This part is the outer skin of a control panel on a laboratory incubator. Users press two keys through it, and it keeps liquid out of the electronics behind.

Measured from the middle of the panel, along its length:

- It lies in a recess 648 × 72 mm, 0.3 mm deep, with 8 mm corner radii.
- At 165 and 188 mm, switch plungers 7 mm across stand in 19 mm holes, their tops 0.3 mm above the recess floor. They travel 0.3 mm. A press should take 4 N at most, and no switch may be held down at rest.
- At 230 mm, a lens of 56 × 27 mm lies flush with the floor, over a display of 50.3 × 19 mm.
- At 280 mm, an encoder's 7 mm bush stands in a 10 mm bore. The O-ring between them must not come out.
- The panel leans back 12°, catches drips and is wiped with 70% ethanol.
- Each incubator has two; 1600 are needed a year.

Keys that move under a sealed surface call for one unbroken flexible film. I use 0.3 mm self-adhesive polyester, which stands ethanol and lies flush in the recess. The keys are embossed warm over a plate, then the outline and openings are cut on a router.

The film is 644 × 68 mm, leaving 2 mm all round.

Each key is 18 mm across at its foot, inside the 19 mm hole, so its rim is free to flex. It is raised 0.4 mm with a sloping rim. Its underside then clears the plunger by 0.1 mm, and the switch is not pressed at rest. The key force is still to be tested.

The display's opening is 52 × 23 mm, clear of the lit area, and the film laps the lens by 2 mm on every side. The encoder's hole is 7.5 mm: it clears the bush by 0.25 mm and covers the O-ring's bore, which shuts the ring in.

The model, in build123d:

```python
"""Overlay."""

from build123d import *

OVERLAY = (644, 68)
OVERLAY_R = 6
FILM = 0.3
KEY_X, KEY_D = (165, 188), 18
EMBOSS = 0.4
BUSH_HOLE = 7.5
DISPLAY_X = 230
DISPLAY = (52, 23)
DISPLAY_R = 2
DIAL_X = 280
ON_FACE = (Align.CENTER, Align.CENTER, Align.MIN)


def pierce(places, d, depth=5):
    with Locations(*places):
        Hole(d / 2, depth)


def opening(place, size, r, depth=4):
    with BuildSketch(Plane(place)) as outline:
        RectangleRounded(*size, r)
    extrude(outline.sketch, depth, both=True, mode=Mode.SUBTRACT)


with BuildPart() as overlay:
    with BuildSketch():
        RectangleRounded(*OVERLAY, OVERLAY_R)
    extrude(amount=FILM)
    opening(Pos(DISPLAY_X, 0), DISPLAY, DISPLAY_R)
    for z, mode in ((FILM, Mode.ADD), (0, Mode.SUBTRACT)):  # the keys are embossed in the unbroken film
        with Locations(*[(x, 0, z) for x in KEY_X]):
            Cone(KEY_D / 2, KEY_D / 2 - EMBOSS, EMBOSS, align=ON_FACE, mode=mode)
    pierce([Pos(DIAL_X, 0)], BUSH_HOLE)

result = overlay.part
```
